At each corner of a belt conveyor something must carry the end of the end pulley's fixed axle and let a fitter square the pulley. We need 1,200 a year, and one part should suit all four corners.

Take the rail's end and underside as datum. The rail is an outward-open channel: 15.5 to 116 mm high inside, 18.5 mm deep behind its lips. Its web has 9 mm holes 50 and 120 mm in from the end, at heights 32 and 90.

The axle sits 50 mm beyond the end, 82.5 mm up, and must move ±5 mm along the conveyor. Each end is 19.9 mm in diameter, with flats 15.8 mm apart and a cross hole tapped M8. The belt pulls each end toward the rail with 1,300 N.

An end cap is fixed here by an M5 screw at (22, 104) and a 9.7 mm peg at (22, 44). Guards need M5 threads at (16, 24) and (36, 24). Stay within 90 mm of the rail's end.

The holder is a flat 15 mm plate that slides into the rail's channel, so its 140 mm tongue is guided before any bolt goes in. All threads pass right through and both faces are alike, which lets one part serve every corner. I cut the blank by laser and mill it in 6061-T6, because the axle slides in its window.

The window is 30 × 16 mm: 20 mm of axle plus 5 mm each way, with 0.2 mm of play over the flats. A 9 mm hole through the nose takes an M8 screw into the axle, and this draws the axle outward against the belt.

The nose is 8 mm thick there. Treated as a beam over the 16 mm window, it sees 1,300 × 16 / 4 = 5.2 N m. On the 6 mm of width left beside the hole that is 81 MPa, well within this alloy's strength. The lower nose corner is cut away at 45°.

The model, in build123d:

```python
"""Pulley holder."""

from functools import cache
from build123d import *

X = Vector(1, 0, 0)
Z = Vector(0, 0, 1)
UNDER_TOP = (Align.CENTER, Align.CENTER, Align.MAX)
RAIL_H = 120
END_HOLES_DX, END_HOLES_H = (50, 120), (32, 90)  # at each end of each rail
CAP_SCREW = (22, 104)
CAP_PEG = (22, 44)
PEG_HOLE = 10
PULLEY_D = 75
PULLEY_DX, PULLEY_H = 50, RAIL_H - PULLEY_D / 2
BEARING_BORE = 20
HOLDER_T, HOLDER_TONGUE, HOLDER_NOSE, HOLDER_LOW, HOLDER_HIGH, HOLDER_CHIN = 15, 140, 73, 16, 115, 30
AXLE_FLATS = 16
SQUARING = 5
FINGER_SCREWS = ((16, 24), (36, 24))
CLEAR = {4: 4.5, 5: 5.5, 6: 6.6, 8: 9, 10: 11, 14: 15.5}


def at(x, y, z, way=Z, along=None):
    """A place whose own z points along way."""
    return Location(Plane((x, y, z), x_dir=along or (Z if abs(way.X) > 0.99 else X), z_dir=way))


def outline(points, plane=Plane.XZ, radius=0):
    """A closed outline. radius rounds all its corners; a third number in a point rounds that one."""
    with BuildSketch(plane) as sketch:
        with BuildLine():
            Polyline(*(point[:2] for point in points), close=True)
        make_face()
        if radius:
            fillet(sketch.vertices(), radius)
        for u, v, corner in (point for point in points if len(point) == 3):
            fillet(sketch.vertices().sort_by_distance((u, v))[0], corner)
    return sketch.sketch


def holes(places, d, depth):
    """Holes into the part being built, each against the z of its place."""
    with Locations(*places):
        Cylinder(d / 2, depth, align=UNDER_TOP, mode=Mode.SUBTRACT)


def holder_blank():
    chin = [(HOLDER_NOSE - HOLDER_CHIN, HOLDER_LOW), (HOLDER_NOSE, HOLDER_LOW + HOLDER_CHIN)]
    return outline([(-HOLDER_TONGUE, HOLDER_LOW), *chin, (HOLDER_NOSE, HOLDER_HIGH), (-HOLDER_TONGUE, HOLDER_HIGH)], Plane.XY, 4)


def holder_window():
    """The axle's flats slide in it."""
    with BuildSketch() as sketch, Locations((PULLEY_DX, PULLEY_H)):
        RectangleRounded(BEARING_BORE + 2 * SQUARING, AXLE_FLATS, 3.5)
    return sketch.sketch


HOLDER_THREADS = {8: [(-dx, h) for dx in END_HOLES_DX for h in END_HOLES_H], 5: [CAP_SCREW, *FINGER_SCREWS]}


@cache
def make_pulley_holder():
    """Lies in x-y, from the rail's end and underside; the same on both faces, so it serves all four corners."""
    with BuildPart() as part:
        extrude(holder_blank(), HOLDER_T / 2, both=True)
        extrude(holder_window(), HOLDER_T, both=True, mode=Mode.SUBTRACT)
        for d, places in HOLDER_THREADS.items():
            holes([at(x, h, HOLDER_T / 2) for x, h in places], d, HOLDER_T)
        holes([at(*CAP_PEG, HOLDER_T / 2)], PEG_HOLE, HOLDER_T)
        holes([at(HOLDER_NOSE, PULLEY_H, 0, X)], CLEAR[8], HOLDER_NOSE - PULLEY_DX)
    return part.part


result = make_pulley_holder()
```
